Rear half of a split nut that drives a syringe pump's pusher and can be opened by hand. Datum: screw axis, mid-pocket; y rear, z up, mm.

- Screw: stainless, 3/8-24, Acme form, thread 0.57 deep.
- Pocket: 16 wide along the screw, y = −18.5 to 44.5 with round ends, z = −11 to 13. Slide with about 0.08 play; the pump pushes and pulls.
- Front half: meets this one at y = 0, bridges over it with its underside at z = 9.5, and hooks down at y = 30 to 35 as far as z = −5.7.
- Spring: 10 outside, on z = 0, bearing on the hook's front face; 23 long when shut, 25 to 30 N.
- Opening crank: 4 diameter, 1 throw, on a vertical axis at y = 38.5, z = −10.7 to −5.7. Shut, it stands forward; half a turn must draw this half back 1.8.

Thrust on this half: 208 N either way, greased. 400 a year.

Bronze against a stainless screw wears the cheap part and not the dear one. The blank is tapped whole, so the thread is round and true, and is then milled to leave this half.

It is 15.92 mm wide, held to ±0.03, because that width sets the play when the pump reverses. The body ends at y = 23, so the hook keeps 3.4 mm from it when both halves open. A 10.5 mm seat takes the spring; its floor at y = 7 leaves 2.2 mm behind the thread.

A tail 4.85 mm thick runs on under the hook to the crank. The crank pulls in an 8.5 mm eye, whose rear edge stands 0.2 mm clear when shut, so the spring alone closes the nut. From there the crank draws it back 1.8 mm. The tail's end is round like the pocket and stops 0.2 mm short of it when open.

A full half circle of thread would need over 2 mm to come free. A 10.4 mm relief, offset 1.7 mm, trims its ends.

CAD program (FreeCAD, mm):

```python
"""Half nut."""

import math

import FreeCAD as App
import Part
from FreeCAD import Vector

SCREW_D = 9.525
KNOB_Y = 38.5
NUT_ROOM_W = 16
NUT_ROOM_Z = (-11, 13)
NUT_PLAY, NUT_FLOAT, NUT_R = 0.08, 0.15, 3.2  # along the screw; up and down; inside corners
NUT_W = NUT_ROOM_W - NUT_PLAY
NUT_LOW = NUT_ROOM_Z[0] + NUT_FLOAT
NUT_BACK = 23
NUT_END = 42.5
BRIDGE_Z, TAIL_Z, NUT_GAP = 9.5, -6, 0.3  # the front half reaches back over the rear one, whose tail runs on under it
NUT_RELIEF_D, NUT_RELIEF_Y, NUT_SEAT, NUT_EYE_D = 10.4, 1.7, (10.5, 7), 8.5  # the spring's seat: diameter, floor
CRANK_D = 4
CAM_THROW = 1
CAM_IDLE = 0.2
NUT_EYE_Y = KNOB_Y - CAM_THROW + CRANK_D / 2 + CAM_IDLE - NUT_EYE_D / 2


def outline(corners):
    """A face through square corners (y, z) or (y, z, radius)."""
    points = [Vector(0, c[0], c[1]) for c in corners]
    bends = []
    for i, corner in enumerate(corners):
        r = corner[2] if len(corner) == 3 else 0
        p = points[i]
        before = (points[i - 1] - p).normalize()
        after = (points[(i + 1) % len(points)] - p).normalize()
        middle = p + (before + after) * (r * (1 - math.sqrt(0.5)))
        bends.append((r, p + before * r, middle, p + after * r))
    edges = []
    for i, (r, start, middle, end) in enumerate(bends):
        edges.append(Part.LineSegment(bends[i - 1][3], start).toShape())
        if r:
            edges.append(Part.Arc(start, middle, end).toShape())
    return Part.Face(Part.Wire(edges))


def half_nut_outline():
    """The rear half and its tail, in y and z."""
    top = BRIDGE_Z - NUT_FLOAT
    end = NUT_END + 1  # runs past the tail's round end
    return [(0, NUT_LOW), (end, NUT_LOW), (end, TAIL_Z), (NUT_BACK, TAIL_Z, NUT_R), (NUT_BACK, top, 1), (0, top, NUT_R + NUT_GAP)]


def nut_relief(side):
    """It takes the thread's horns off the half on that side, so that a short lift frees the screw."""
    return Part.makeCylinder(NUT_RELIEF_D / 2, 2 * NUT_ROOM_W, Vector(-NUT_ROOM_W, -side * NUT_RELIEF_Y, 0), Vector(1, 0, 0))


def nut_blank(corners, side):
    """As wide as the room, to be trimmed to NUT_W."""
    face = outline(corners).translated(Vector(-NUT_ROOM_W / 2, 0, 0))
    blank = face.extrude(Vector(NUT_ROOM_W, 0, 0))
    screw = Part.makeCylinder(SCREW_D / 2, 2 * NUT_ROOM_W, Vector(-NUT_ROOM_W, 0, 0), Vector(1, 0, 0))
    return blank.cut(screw).cut(nut_relief(side))


nut = nut_blank(half_nut_outline(), 1)

# the tail's end is round, like its pocket's
r = NUT_W / 2
right, left = Vector(r, NUT_END - r, -NUT_ROOM_W), Vector(-r, NUT_END - r, -NUT_ROOM_W)
sides = Part.makePolygon([left, Vector(-r, -r, -NUT_ROOM_W), Vector(r, -r, -NUT_ROOM_W), right])
tip = Part.Arc(right, Vector(0, NUT_END, -NUT_ROOM_W), left).toShape()
plan = Part.Face(Part.Wire(sides.Edges + [tip]))
nut = nut.common(plan.extrude(Vector(0, 0, 2 * NUT_ROOM_W)))

seat = Part.makeCylinder(NUT_SEAT[0] / 2, NUT_END, Vector(0, NUT_SEAT[1], 0), Vector(0, 1, 0))
eye = Part.makeCylinder(NUT_EYE_D / 2, 2 * NUT_ROOM_W, Vector(0, NUT_EYE_Y, -NUT_ROOM_W))
nut = nut.cut(seat).cut(eye)

result = nut.removeSplitter()
Part.show(result)
```
